- Sits inside the front of a drone's boom. It holds a motor controller in a belly window and passes rotor lift into the boom's carbon tube.
- Datum: x forward from the wing root, z up from the boom's axis.
- Controller: body 68 x 28 x 8 inside, flange 88 x 32 x 2 outside, two M3 screws 79 apart. Seat centred at x 280, z -24, falling 6.5° toward the nose.
- Window in the shell: 97 long.
- Boom outside, half width/bottom/top: 31/-20/30 at x 200, 38/-30/23 at 300, 44/-38/15 at 375. Shell 1.2 thick.
- Carbon tube: 15 wide, 30 high, underside at z -10.5, ending at x 312. The tray goes on from below.
- Rotor at x 375, lift up to 127 N.
- The controller may run 55 K above the air for some minutes.
- One per boom: 120 a year.

The window weakens the boom close to its rotor, so the tray has to mend the hole as well as hold the controller. Sintered PA12 fits the tapering shell and the tilted seat in one piece. It melts far above the controller's short warm spells but softens in them, so it must be tested hot.

A flat frame, 3 mm thick and 5 mm beside the controller, spans the boom over the window and reaches 5 mm past it at each end. Blocks 7 mm high at the ends take 6 mm M3 inserts in 4 mm bores, 79 mm apart. The opening for the body is 69 x 29, half a millimetre clear on each side.

A 3 mm bulkhead at x 305 joins the shell to the carbon tube, just inside the tube's end. The shell therefore carries the 127 N alone for only 70 mm. The bulkhead's slot is 15.2 mm wide and open upward, so the tray slips onto the tube from below. Two 11 mm holes pierce the bulkhead.

The part in CadQuery (millimetres):

```python
"""Front controller tray."""

from math import cos, pi, radians, sin, sqrt, tan
import cadquery as cq

BOND, PASTE = 0.1, 0.2  # bond lines: on a tooled face, and on a thin skin's free inner face
MOULD_DRAFT = 1.3
INSERT_LENGTH = {3: 6, 4: 8}  # heat-set inserts, in holes of d + 1
BOOM_TAIL, BOOM_NOSE = -995, 482
BOOM_WALL, BOOM_FULLNESS, BOOM_CORNER = 1.2, 2.6, 4.1  # the inside corners of its routed openings
BOOM_ROWS = (  # station, half width, bottom, top
    (-1040, 21, -23, 22), (-945, 21, -23, 22), (-850, 23, -25, 23), (-740, 25, -27, 24), (-610, 27, -36, 25), (-512, 28, -45, 25), (-430, 28, -36, 26), (-345, 27, -22, 29), (-265, 26, -15, 39),
    (-150, 25, -13, 45), (-30, 25, -13, 41), (60, 27, -14, 35), (200, 31, -20, 30), (300, 38, -30, 23), (375, 44, -38, 15), (430, 37, -41, 2), (465, 22, -37, -12), (BOOM_NOSE, 0, -27, -27))
SPINE_SIZE = (15, 30)
SPINE_Z = 4.5
CHANNEL_Y = 17.2
BOOM_ESC_X, BOOM_ESC_Z, BOOM_ESC_TILT = 280, -24, 6.5  # in the belly, over the rotors' discs, with their fins outside
LIFT_ESC = (68, 28, 8)
ESC_SCREWS = 79
ESC_WINDOW = 97


def slab(x, y, z):
    """A block between the limits given for each axis."""
    size = [max(span) - min(span) for span in (x, y, z)]
    return cq.Workplane("XY").box(*size, centered=False).translate((min(x), min(y), min(z)))


def about(middle, size):
    return middle - size / 2, middle + size / 2


def blend(rows, station, scale=float):
    """The row at any station, on smooth curves that pass through the given rows and never overshoot them."""
    marks = [scale(row[0]) for row in rows]
    k = min(max(sum(mark <= scale(station) for mark in marks) - 1, 0), len(rows) - 2)
    step = marks[k + 1] - marks[k]
    t = (scale(station) - marks[k]) / step

    def slope(i, column):
        spans = min(max(i - 1, 0), len(rows) - 2), min(i, len(rows) - 2)
        p, q = ((rows[j + 1][column] - rows[j][column]) / (marks[j + 1] - marks[j]) for j in spans)
        return 2 * p * q / (p + q) if p * q > 0 else 0

    return [(1 + 2 * t) * (1 - t) ** 2 * rows[k][c] + t * (1 - t) ** 2 * step * slope(k, c)
            + t * t * (3 - 2 * t) * rows[k + 1][c] + t * t * (t - 1) * step * slope(k + 1, c) for c in range(1, len(rows[0]))]


def toward(tip):
    """A scale of stations that closes in on a round tip."""
    return lambda x: -sqrt(max(tip - x, 0))


def arch_point(x, turn):
    high, start, end = blend(BOOM_ROWS, x, toward(BOOM_NOSE))
    radius = (abs(cos(turn)) ** BOOM_FULLNESS + abs(sin(turn)) ** BOOM_FULLNESS) ** (-1 / BOOM_FULLNESS)
    rise = high * radius * sin(turn)
    return cq.Vector(x, (start + end) / 2 + ((end - start) / 2 - rise * tan(radians(MOULD_DRAFT))) * radius * cos(turn), rise)


def arch_normal(x, turn):
    around = arch_point(x, turn + 0.001) - arch_point(x, turn - 0.001)
    return around.cross(arch_point(x + 0.02, turn) - arch_point(x - 0.02, turn)).normalized()


def skin_point(x, turn, inset):
    """A point of the section at x that lies inset under the outer face."""
    normal = arch_normal(x, turn)
    across = cq.Vector(0, normal.y, normal.z)
    return arch_point(x, turn) - across * (inset / across.dot(across))


def boom_ring(x, inset):
    """A boom's whole section at x."""
    half = [skin_point(x, pi * k / 16, inset) for k in range(17)]
    points = [(p.z, p.y) for p in half] + [(-p.z, p.y) for p in half[-2:0:-1]]
    return cq.Wire.assembleEdges([cq.Edge.makeSpline([cq.Vector(x, y, z) for y, z in points], periodic=True)])


def boom_room(first, last):
    """What fits into the boom between two stations."""
    rings = [boom_ring(first + (last - first) * k / 11, BOOM_WALL + PASTE) for k in range(12)]
    return cq.Workplane(obj=cq.Solid.makeLoft(rings))


def controller_seat(body):
    """Places a body at the lift controller: its flange bears on z = 0, and x runs toward its motor."""
    return body.rotate((0, 0, 0), (0, 1, 0), BOOM_ESC_TILT).translate((BOOM_ESC_X, 0, BOOM_ESC_Z))


wall = BOOM_ESC_X + 25

floor = (
    slab(about(0, ESC_WINDOW + 10), (-50, 50), (-20, 3))
    .union(slab(about(0, ESC_SCREWS + 10), (-5, 5), (0, INSERT_LENGTH[3] + 1)))
    .union(slab(about(0, LIFT_ESC[0]), (-50, 50), (0, 5)))  # rails
)
bulkhead = slab(about(wall, 3), (-50, 50), (-50, 50))

# the flat that is cut into the belly for the controller
belly_window = slab(about(0, ESC_WINDOW), (-50, 50), (-20, 0)).edges("|Y").fillet(BOOM_CORNER)
controller = slab(about(0, LIFT_ESC[0] + 1), about(0, LIFT_ESC[1] + 1), (-1, LIFT_ESC[2] + 0.5))
screws = (
    cq.Workplane("XY", origin=(0, 0, -1))
    .pushPoints([(end, 0) for end in about(0, ESC_SCREWS)])
    .circle(4 / 2)
    .extrude(11)
)

# the spine's seat, open upward
spine_way = slab((BOOM_TAIL, BOOM_NOSE), about(0, SPINE_SIZE[0] + 2 * BOND), (SPINE_Z - (SPINE_SIZE[1] / 2 + BOND), 60))
channels = (
    cq.Workplane("YZ", origin=(wall - 5, 0, 0))
    .pushPoints([(CHANNEL_Y, 2), (-CHANNEL_Y, 2)])
    .circle(11 / 2)
    .extrude(10)
)

result = (
    controller_seat(floor)
    .union(bulkhead)
    .intersect(boom_room(*about(BOOM_ESC_X, ESC_WINDOW + 22)))
    .cut(controller_seat(belly_window))
    .cut(controller_seat(controller))
    .cut(spine_way)
    .cut(controller_seat(screws))
    .cut(channels)
)
```
